This part locks a hand lever shut, and is pulled out by hand before the lever is opened. The lever sits between two ears. Measured from the middle of the gap, the ears run from 6.5 to 19 mm on each side. A 2.5 mm hole passes through both in line, and the ears' rounded tips lie 3.7 mm outward of the hole's centre.

When someone tugs the locked lever, a shoulder on it bears down across the hole's line with about 1.0 kN, close to the ears' inner faces.

The lock goes in and comes out from one side, without tools. It must stay put on a moving truck: 3 N at least to start it, 30 N at most to remove it. Salt air and caustic wash. 10,000 a year.

One piece of spring wire can be bolt, spring and handle together. A straight leg passes through both ears and sticks out 6 mm beyond the far one. In 1.5 mm wire it takes the 1.0 kN on two sections of 1.77 mm², about 280 MPa in shear.

The wire turns back in a loop, 8 mm between centres, which stands clear of the near ear to be pulled. The second leg springs against the tip of the far ear. It dips on both sides of that ear, by about 1.3 mm in the gap and 1.0 mm beyond, which makes the detent, and its tail flares out to ride over the ears as the clip goes in.

Everything lies in one plane, so a wire former bends it in one pass, with the loop closed further than it sits to give the grip. Stainless spring steel 301 suits the spring and needs no coating, though it may stain in salt air.

I estimate about 8 N for the whole pull but only about 2 N to start it, short of the 3 N asked. A deeper dip is the first thing to try.

CAD program (FreeCAD, mm):

```python
"""Safety clip.

The origin is on the straight leg's axis, in the middle of the gap and 0.5 mm outward of the holes' centre.
X points outward and Y to the far ear. EAR_TIP and CLIP_X are measured from the centre of the body that carries the ears.
"""

import math

import FreeCAD as App
import Part
from FreeCAD import Vector

EAR_Y = 19
EAR_TIP = 64
EAR_GAP = 13
CLIP_X = 60.3
CLIP_HOLE = 2.5
CLIP_WIRE, LOOP_R, LOOP_Y = 1.5, 4, 22
LEG_Y, DIP_Y, TAIL_Y, WAVE, WAVE_R = 25, 23.5, 29, 1.4, 3.5  # straight leg and wave behind the ears
LEG_X = CLIP_X + (CLIP_HOLE - CLIP_WIRE) / 2  # the spring draws the leg to the outer side of its holes


def rounded_polyline(points, radius):
    """Edges of an open polyline with an arc of the given radius at each inner corner."""
    edges, start = [], points[0]
    for before, corner, after in zip(points, points[1:], points[2:]):
        back = (before - corner).normalize()
        ahead = (after - corner).normalize()
        half = back.getAngle(ahead) / 2
        setback = radius / math.tan(half)
        arc_start = corner + back * setback
        arc_mid = corner + (back + ahead).normalize() * (radius / math.sin(half) - radius)
        arc_end = corner + ahead * setback
        edges.append(Part.LineSegment(start, arc_start).toShape())
        edges.append(Part.Arc(arc_start, arc_mid, arc_end).toShape())
        start = arc_end
    edges.append(Part.LineSegment(start, points[-1]).toShape())
    return edges


def clip_path():
    """From the tip of the straight leg round the loop to the tail; the wave dips on both sides of the back ear."""
    crest, loop = EAR_TIP + CLIP_WIRE / 2 - LEG_X, 2 * LOOP_R
    leg = Part.LineSegment(Vector(0, LEG_Y, 0), Vector(0, -LOOP_Y, 0)).toShape()
    bend = Part.Arc(
        Vector(0, -LOOP_Y, 0), Vector(LOOP_R, -LOOP_Y - LOOP_R, 0), Vector(loop, -LOOP_Y, 0)
    ).toShape()
    points = [(loop, -LOOP_Y), (loop, LOOP_R - LOOP_Y), (crest - WAVE, 0), (crest, EAR_GAP / 2 - 1),
              (crest, EAR_Y - 1), (crest - WAVE, DIP_Y), (loop, TAIL_Y)]
    wave = rounded_polyline([Vector(x, y, 0) for x, y in points], WAVE_R)
    return Part.Wire([leg, bend, *wave])


path = clip_path()
profile = Part.Wire([Part.makeCircle(CLIP_WIRE / 2, Vector(0, LEG_Y, 0), Vector(0, -1, 0))])
result = path.makePipeShell([profile], True, False, 1)
Part.show(result)
```
